At floor level on each side of a switchgear cell, a member ties the front post to the rear one and holds the cell to the floor. One goes left and one right: 1,200 a year.

Datum: its outer face, mid-depth, floor; the cell is 1,000 mm deep. That face lies against the inside of the posts' side walls. Each post is 50 deep and has 5 mm holes 466 and 484 from mid-depth, at heights 15 and 105. The posts' slits admit a flat sheet only.

M12 floor anchors stand 46 in, 210 before and behind mid-depth, and are tightened from above with washers 24 across. A cable rail rests on top at height 120, with M8 bolts 16 in, 275 and 345 behind mid-depth.

Loads: a 250 N push on the cell, shared by both sides, and 50 N from the cable. Damp indoor air.

This is a channel lying on its side: a 120 mm web, a wide foot for the anchors and a narrower top flange for the cable rail. Galvanised 2 mm sheet is punched and folded twice.

The anchors set both flanges. Their washers cover 34 to 58 mm from the outer face, so the top flange stops at 30 and leaves the way open from above, while the foot runs out to 66.

The flanges end 0.5 mm before the posts. The web goes on as a flat ear at each end, 990 long in all, and lies on the post's wall with four rivets. That loads the rivets in shear. The ears are 110 high, which keeps them clear of the bends.

All holes are mirrored about mid-depth, including the four for the cable rail, of which only two are used. The same piece therefore fits left and right.

The part in FreeCAD (millimetres):

```python
"""Side base."""

import FreeCAD as App
import Part
from FreeCAD import Vector

WIDTH = 1000
DEPTH = 1000
HALF = WIDTH / 2
T = 2
BEND_R = 2
SEAM = 0.5  # between edges that butt
EAR = BEND_R + T + 1  # a flat ear or a relief keeps this far from the outside of a bend
RIVET_HOLE = 5
M8_HOLE = 9
SIDES = (-1, 1)
RIGHT = Vector(1, 0, 0)
UP = Vector(0, 0, 1)
POST_D, LIP = 50, 32
LIP_X = HALF - LIP / 2
MARGIN = 15  # rivet to edge
BASE_H, BASE_FOOT, SIDE_FLANGE = 120, 66, 30
SIDE_RAIL_H = 50
SIDE_RIVET_PITCH = 18
ANCHOR_HOLE, ANCHOR_Y, ANCHOR_IN = 14, 210, 46  # M12 floor anchors, with nothing above them
CABLE_Y = 750
CABLE_BOLT_X, CABLE_BOLT_Y = LIP_X - T, (25, 95)


def holes(shape, d, axis, points):
    """Round holes through the one wall that each point lies on."""
    return shape.cut([Part.makeCylinder(d / 2, 4 * T, Vector(*p) - axis * (2 * T), axis) for p in points])


def fillet_bends(shape, radius, corners):
    """Round the lengthwise edges that run through the given (x, z) corners."""
    middles = [Vector(x, 0, z) for x, z in corners]
    edges = [e for e in shape.Edges if any(e.CenterOfMass.distanceToPoint(m) < 0.001 for m in middles)]
    return shape.makeFillet(radius, edges)


def side_rivets(height):
    """Rivets at one end of a side member: across the post's side wall, and up from the member's lower edge."""
    rows = (MARGIN, height - MARGIN) if height > SIDE_RAIL_H else (height / 2,)
    return [((POST_D + s * SIDE_RIVET_PITCH) / 2, z) for s in SIDES for z in rows]


def side_member(height, lower, upper):
    """A channel with x upward and z inward, whose web ends in a flat ear inside each post."""
    half_length = DEPTH / 2 - POST_D - SEAM
    section = [
        (0, lower), (0, 0), (height, 0), (height, upper),
        (height - T, upper), (height - T, T), (T, T), (T, lower),
    ]
    points = [Vector(x, -half_length, z) for x, z in section]
    face = Part.Face(Part.makePolygon(points + points[:1]))
    member = face.extrude(Vector(0, 2 * half_length, 0))
    member = fillet_bends(member, BEND_R + T, [(0, 0), (height, 0)])
    member = fillet_bends(member, BEND_R, [(T, T), (height - T, T)])

    web = Part.makeBox(height - 2 * EAR, DEPTH - 2 * EAR, T, Vector(EAR, EAR - DEPTH / 2, 0))
    member = member.fuse(web).removeSplitter()
    return holes(member, RIVET_HOLE, UP, [(x, s * (DEPTH / 2 - y), 0) for y, x in side_rivets(height) for s in SIDES])


base = side_member(BASE_H, BASE_FOOT, SIDE_FLANGE)
base = holes(base, ANCHOR_HOLE, RIGHT, [(0, s * ANCHOR_Y, ANCHOR_IN) for s in SIDES])
base = holes(base, M8_HOLE, RIGHT, [(BASE_H, s * (CABLE_Y + y - DEPTH / 2), HALF - T - CABLE_BOLT_X) for s in SIDES for y in CABLE_BOLT_Y])

result = base
Part.show(result)
```
